A robot's turning frame needs a pin that ends its swing against a fixed lug on the base. The pin hangs from a socket in the frame's underside, 42 mm in bore and 58 mm deep; take that underside as the datum. An M8 retaining screw comes in from the side 18 mm above it and reaches 6 mm into the socket's bore. Below it, a polyurethane sleeve of 42 x 60 mm, 91 mm long, has to stay on the pin. The lug meets the sleeve from 57 mm below the datum downward, with 37 kN at the drive's peak torque. Fixed parts begin 120 mm below the datum and 40 mm to the side of the pin's axis. After a crash at speed the pin may be bent, but the frame must not be damaged. 400 a year, plus spares.

The load acts first on the rubber, about 74 mm below the socket's mouth. The head stands only 2 mm behind the rubber's face, and 37 kN can squeeze the rubber that far; the lug then bears on the head, about 94 mm below the mouth. At worst that bends the pin with 37 x 94 = 3.48 kN m. On a 41.96 mm shank the stress is 3.48 x 10⁶ / 7,250 = 480 MPa. Tempered 42CrMo4 yields at roughly 650 MPa in this size, so the drive's peak leaves the pin straight, while a crash bends it before the casting suffers.

It is turned from bar in one piece. A head of 56 mm, 6 mm thick, holds the sleeve up from below; it is narrower than the sleeve, so the rubber always meets the lug first. The pin ends 97 mm below the frame, clear of the base. The shank fills the socket's full 58 mm.

A blind cross hole, 8.2 mm wide and 7 mm deep, takes the tip of the retaining screw. It lies inside the socket, away from the most stressed section. Undoing this one screw lets the pin down, but not out: it has to drop 58 mm to leave the socket, and has only 23 mm above the fixed parts. To renew a bent pin, the frame and all that it carries must first be unbolted and lifted by more than 35 mm.

The model, in build123d:

```python
"""Stop pin, upright about z as it hangs in the frame; the frame's underside, the datum, is at z = 325."""

import math
from dataclasses import dataclass
from build123d import *

def polar(radius, angle, centre=(0, 0)):
    return centre[0] + radius * math.cos(math.radians(angle)), centre[1] + radius * math.sin(math.radians(angle))


def ring(d, count, first=0, centre=(0, 0)):
    return [polar(d / 2, first + 360 * k / count, centre) for k in range(count)]


LEAD_IN = 0.6
SLIDE = 0.04


@dataclass(frozen=True)
class Gearbox:
    """A cycloidal reducer. z = 0 is the face that its case sits on; the carrier looks to +z."""
    flange: tuple  # diameter, thickness
    case_screws: tuple  # circle, count, thread, length
    spigot: tuple  # diameter, depth
    carrier: tuple  # diameter, height of its face
    link_screws: tuple  # circle, angles, thread, length
    dowel: float  # angle on the link screws' circle
    bore: float

    @property
    def case_holes(self):
        return ring(*self.case_screws[:2], 180 / self.case_screws[1])

    def link_holes(self, centre=(0, 0)):
        return [polar(self.link_screws[0] / 2, a, centre) for a in self.link_screws[1]]

    def dowel_hole(self, centre=(0, 0)):
        return [polar(self.link_screws[0] / 2, self.dowel, centre)]


GEARBOX_1 = Gearbox((520, 40), (488, 24, 12, 60), (456, 28), (410, 125), (364, (39, 50, 61, 72, 144, 156, *range(189, 311, 11)), 16, 80), 0, 150)
PILOT = 5  # depth of a carrier in its link
BASE_TOP = 205
STOP_R, STOP_D, STOP_TIP, STOP_SOCKET = 300, 42, 228, 58  # axis 1's stop pin bears the drive's peak torque; a crash at speed bends it, and it is renewed
CARRIER_1 = BASE_TOP + GEARBOX_1.carrier[1]
FRAME_FOOT = CARRIER_1 - PILOT
STOP_SCREW = (STOP_R, FRAME_FOOT + 18)
BACKLASH = 0.1  # off each tooth ahead of gearbox 1, whose ratio divides the play
WRIST_BACKLASH = 0.02


def across(axis, level):
    return {"X": Plane.YZ.offset(level), "Y": Plane.XZ.offset(-level), "Z": Plane.XY.offset(level)}[axis[-1]]


def sign(side):
    return -1 if side[0] == "-" else 1


def way(side):
    return Vector(*(sign(side) * (side[-1] == axis) for axis in "XYZ"))


def spots(side, level, points=((0, 0),)):
    """Places on a face, each with its z out of the face."""
    plane = across(side, level)
    return [Plane(plane.from_local_coords(p), plane.x_dir, way(side)).location for p in points]


def grown(outline, by):
    return [(u, v, r + by) for u, v, r in outline]


def belt(outline):
    if len(outline) == 1:
        return Wire.make_circle(outline[0][2], Plane(outline[0][:2]))
    runs = []
    for (u0, v0, r0), (u1, v1, r1) in zip(outline, outline[1:] + outline[:1]):
        a, b = Vector(u0, v0), Vector(u1, v1)
        along, lean = (b - a).normalized(), (r0 - r1) / (b - a).length
        out = along * lean + Vector(along.Y, -along.X) * math.sqrt(1 - lean ** 2)
        runs.append((a + out * r0, b + out * r1))
    return Wire([edge for (a, b), (c, _) in zip(runs, runs[1:] + runs[:1]) for edge in (Edge.make_line(a, b), Edge.make_tangent_arc(b, b - a, c))])


def stack(axis, *sections):
    """A solid with straight walls from section to section: (level, outline)."""
    return Solid.make_loft([across(axis, level) * belt(outline) for level, outline in sections], ruled=True)


def slab(axis, outline, start, end, draft=0, edge=0, root=0):
    """An outline drawn from start to end with draft, its far edge and its near one (root) rounded."""
    if draft:
        solid = stack(axis, (start, outline), (end, grown(outline, -abs(end - start) * math.tan(math.radians(draft)))))
    else:
        solid = Solid.extrude(across(axis, start) * Face(belt(outline)), way(axis) * (end - start))
    for level, radius in ((end, edge), (start, root)):
        if radius:
            solid = solid.fillet(radius, solid.edges().filter_by(lambda e: abs(e.center().dot(way(axis)) - level) < 1e-3))
    return solid


def rod(axis, d, start, end, at=(0, 0), **more):
    return slab(axis, [(*at, d / 2)], start, end, **more)


def block(x, y, z):
    return Solid.make_box(*(abs(b - a) for a, b in (x, y, z)), Plane((min(x), min(y), min(z))))


def outlined(corners):
    """A face through corners (u, v) or (u, v, radius)."""
    face = Face(Wire.make_polygon([c[:2] for c in corners]))
    for u, v, radius in (c for c in corners if len(c) == 3):
        face = face.fillet_2d(radius, [face.vertices().sort_by_distance((u, v, 0))[0]])
    return face


def turned(profile, axis="Z"):
    """A half section (diameter, level) or (diameter, level, radius), revolved."""
    half = Plane.XZ * outlined([(d / 2, *rest) for d, *rest in profile])
    return spots(axis, 0)[0] * Solid.revolve(half, 360, Axis.Z)


def stepped(outside, inside=(), edge=LEAD_IN, tapers=()):
    """The half section of a shaft or sleeve from its steps (diameter, from, to), with all outer corners chamfered.

    tapers: longer chamfers, as (outer step, 0 or 1 for its lower or upper end, on the radius, along the axis).
    """
    corners = [(d, z) for d, *ends in outside for z in ends]
    corners += [(d, z) for d, *ends in inside for z in ends][::-1] or [(0, corners[-1][1]), (0, corners[0][1])]
    longer = {corners[2 * step + end]: sizes for step, end, *sizes in tapers}
    profile = []
    for before, here, after in zip(corners[-1:] + corners, corners, corners[1:] + corners[:1]):
        a, b, c = (Vector(d / 2, z) for d, z in (before, here, after))
        radial, axial = longer.get(here, [min(edge, (a - b).length / 2, (c - b).length / 2)] * 2)
        broken = here[0] and (b - a).cross(c - b).Z > 0
        profile += [(2 * p.X, p.Y) for p in ([b + (q - b).normalized() * (radial if q.Y == b.Y else axial) for q in (a, c)] if broken else [b])]
    return profile


def toothed(module, teeth, start, end, backlash, shift=0):
    """An involute spur gear about z, 20 degrees, with a tooth on +x."""
    pitch, pressure = module * teeth / 2, math.radians(20)
    base, root, tip = pitch * math.cos(pressure), pitch - (1.25 - shift) * module, pitch + (1 + shift) * module
    thick = module * (math.pi / 2 + 2 * shift * math.tan(pressure)) - backlash

    def half(r):
        roll = math.acos(min(base / r, 1))
        return math.degrees(thick / (2 * pitch) + math.tan(pressure) - pressure - math.tan(roll) + roll)

    foot = max(base, root)
    radii, edges = (foot, foot + 0.4 * (tip - foot), tip), []
    for k in range(teeth):
        middle = 360 * k / teeth
        rising, falling = ([polar(r, middle + s * half(r)) for r in radii] for s in (-1, 1))
        gap = [polar(root, middle + half(root)), polar(root, middle + 360 / teeth - half(root))]
        edges += [Edge.make_line(polar(root, middle - half(root)), rising[0])] if foot > root else []
        edges += [Edge.make_three_point_arc(*rising), Edge.make_line(rising[2], falling[2]), Edge.make_three_point_arc(*falling[::-1])]
        edges += [Edge.make_line(falling[0], gap[0])] if foot > root else []
        edges.append(Edge.make_line(*gap))
    return Solid.extrude(Pos(Z=start) * Face(Wire(edges)), (0, 0, end - start))


@dataclass
class Drilled:
    """Drilled holes. sink: (diameter, height) of a counterbore or spot face above the level."""
    name: str
    side: str
    level: float
    points: list
    d: float
    depth: float
    sink: tuple = ()
    point = 140

    @property
    def drill(self):
        return self.d, self.depth

    def tools(self):
        d, depth = self.drill
        profile = [(0, -depth - d / 2 * math.tan(math.radians(90 - self.point / 2))), (d, -depth)]
        profile += [(d, -self.depth), (self.d, -self.depth)] * (d != self.d) + [(self.d, 0)]
        profile += [(self.sink[0], 0), self.sink, (0, self.sink[1])] if self.sink else [(0, 0)]
        tool = turned(dict.fromkeys(profile))
        return [place * tool for place in spots(self.side, self.level, self.points)]


def cut(*tools):
    add(list(tools), mode=Mode.SUBTRACT)


def machine(features):
    for feature in features:
        cut(*feature.tools())


@dataclass
class Round:
    outside: list
    inside: list = ()
    cuts: list = ()
    teeth: tuple = ()  # module, count, from, to
    keyway: tuple = ()  # width, distance of its floor from the axis
    tapers: list = ()
    shift: float = 0

    @property
    def backlash(self):
        return round(WRIST_BACKLASH * self.teeth[0], 2) if self.shift else BACKLASH


STOP_PIN = Round([(STOP_D + 14, STOP_TIP, STOP_TIP + 6), (STOP_D - SLIDE, STOP_TIP + 6, FRAME_FOOT + STOP_SOCKET)],
                 cuts=[Drilled("Retaining hole", "-Y", -STOP_D / 2, [(0, STOP_SCREW[1])], 8.2, 7)])
spec = STOP_PIN

with BuildPart() as piece:
    with BuildSketch(Plane.XZ):
        Polygon(*[(d / 2, z) for d, z in stepped(spec.outside, spec.inside, tapers=spec.tapers)], align=None)
    revolve(axis=Axis.Z)
    if spec.teeth:
        module, count, start, end = spec.teeth
        cut(rod("Z", module * (count + 4), start, end) - toothed(module, count, start - 1, end + 1, spec.backlash, spec.shift))
    if spec.keyway:
        width, floor = spec.keyway
        cut(block((0, floor), (-width / 2, width / 2), (spec.inside[0][1], spec.inside[-1][2])))
    machine(spec.cuts)

result = piece.part
```
